A drone's propeller blade, moulded in glass-filled nylon, has an eye 25 mm across and 10 mm thick, and swings on a fixed bronze bush of 7.94 mm diameter; this part lines the eye. Steel shims of 8 × 14 mm lie against its lower face, pressed up by a wave spring. In flight the blade pulls with 2.1 kN, and the joint is wet with spray and turns by about a quarter turn each time the craft is stowed. Each craft has eight, which makes 2,400 a year.

Bare nylon on the bush would bear 2,100 / (8 × 10) = 26 MPa, and would wear at every folding. A metal liner spreads the pull over a larger diameter: at 14 mm the nylon sees 15 MPa. Larger still would rob the eye, which keeps about 108 mm² beside the sleeve, at 19 MPa.

The 14 mm also matches the shims, so the spring's force goes into steel and not into the plastic. The length is the eye's full 10 mm, for the same reason.

I turn it from stainless 303, which machines well and stands the wet, as a plain tube with an 8 mm bore. That gives 0.06 mm of play on the bush. It is laid in the mould, and the blade is moulded round it.

The part in build123d (millimetres):

```python
"""Blade sleeve."""

from build123d import *

ROOT_T = 10
BLADE_SLEEVE_D = 14
BUSH_D = 8


def outline(corners):
    """A polygon of (x, y) or (x, y, corner radius)."""
    with BuildSketch() as sketch:
        Polygon(*[c[:2] for c in corners], align=None)
        for x, y, *radius in corners:
            if radius and radius[0]:
                fillet(sketch.vertices().sort_by_distance((x, y, 0))[0], radius[0])
    return sketch.sketch


def turned(profile):
    """A body of revolution about z from (r, z) corners."""
    with BuildPart() as body:
        with BuildSketch(Plane.XZ):
            add(outline(profile))
        revolve(axis=Axis.Z)
    return body.part


def tube(outer_r, inner_r, z0, z1):
    return turned([(inner_r, z0), (outer_r, z0), (outer_r, z1), (inner_r, z1)])


BLADE_SLEEVE = (BLADE_SLEEVE_D / 2, BUSH_D / 2, ROOT_T)

result = tube(*BLADE_SLEEVE[:2], 0, BLADE_SLEEVE[2])
```
